- Passes the force of a coil spring to the piston and rod of a wastegate actuator, and keeps the spring central.
- Datum: the plane in which the spring's upper end bears, on the rod's axis.
- Spring, below: 35.6 mm outside, 28 mm inside, ground end, 189 to 331 N.
- Piston, above: a flat crown with a dish in its middle. The dish is about 18 mm across at the crown, and its underside lies 3.5 mm below the crown's underside. Both faces should be supported.
- Rod: a 10 mm shoulder below and a 5 mm spigot, which is riveted over piston and seat together.
- The set travels 12 mm and leans up to 3 degrees.
- 160 °C, damp air; 50,000 a year.

Since the piston touches at two levels, 3.5 mm apart, the seat takes the same step. Its middle is drawn down 3.5 mm to carry the dish, and its flange carries the crown. When the rivet is closed, both faces lie on metal.

The same step serves as the spring's pilot. It is 27 mm across with an upright wall, so the spring's 28 mm bore has 0.5 mm of play all round. The flange is 36 mm across and covers the whole end coil.

I use 1.5 mm DC01, which draws well. It is drawn, then struck again to bring the pilot's wall upright, because a sloping wall would let the spring climb. The 5.2 mm hole for the spigot is pierced after forming, so that it stays round and central. The seat is tumbled and zinc plated against the damp.

CAD program (FreeCAD, mm):

```python
"""Spring seat."""

import FreeCAD as App
import Part
from FreeCAD import Vector

DIMPLE_H = 3.5
SEAT_T, SEAT_D, PILOT_D = 1.5, 36, 27  # the pilot stands upright inside the spring
SPIGOT_HOLE = 5.2
INNER_BEND = SEAT_T / 2
OUTER_BEND = INNER_BEND + SEAT_T

# Centres of the two bends, and the direction across the lower one
lower = Vector(PILOT_D / 2 - OUTER_BEND, 0, -DIMPLE_H + OUTER_BEND)
upper = Vector(PILOT_D / 2 + INNER_BEND, 0, -INNER_BEND)
diagonal = Vector(1, 0, -1).normalize()

# Section of an even wall with round corners, from the spigot hole out to the rim
p1 = Vector(SPIGOT_HOLE / 2, 0, -DIMPLE_H)
p2 = lower + Vector(0, 0, -OUTER_BEND)
p3 = lower + Vector(OUTER_BEND, 0, 0)
p4 = upper + Vector(-INNER_BEND, 0, 0)
p5 = upper + Vector(0, 0, INNER_BEND)
p6 = Vector(SEAT_D / 2, 0, 0)
p7 = Vector(SEAT_D / 2, 0, SEAT_T)
p8 = upper + Vector(0, 0, OUTER_BEND)
p9 = upper + Vector(-OUTER_BEND, 0, 0)
p10 = lower + Vector(INNER_BEND, 0, 0)
p11 = lower + Vector(0, 0, -INNER_BEND)
p12 = Vector(SPIGOT_HOLE / 2, 0, -DIMPLE_H + SEAT_T)

section = Part.Wire([
    Part.LineSegment(p1, p2).toShape(),
    Part.Arc(p2, lower + diagonal * OUTER_BEND, p3).toShape(),
    Part.LineSegment(p3, p4).toShape(),
    Part.Arc(p4, upper - diagonal * INNER_BEND, p5).toShape(),
    Part.LineSegment(p5, p6).toShape(),
    Part.LineSegment(p6, p7).toShape(),
    Part.LineSegment(p7, p8).toShape(),
    Part.Arc(p8, upper - diagonal * OUTER_BEND, p9).toShape(),
    Part.LineSegment(p9, p10).toShape(),
    Part.Arc(p10, lower + diagonal * INNER_BEND, p11).toShape(),
    Part.LineSegment(p11, p12).toShape(),
    Part.LineSegment(p12, p1).toShape(),
])
seat = Part.Face(section).revolve(Vector(0, 0, 0), Vector(0, 0, 1), 360)

result = seat
Part.show(result)
```
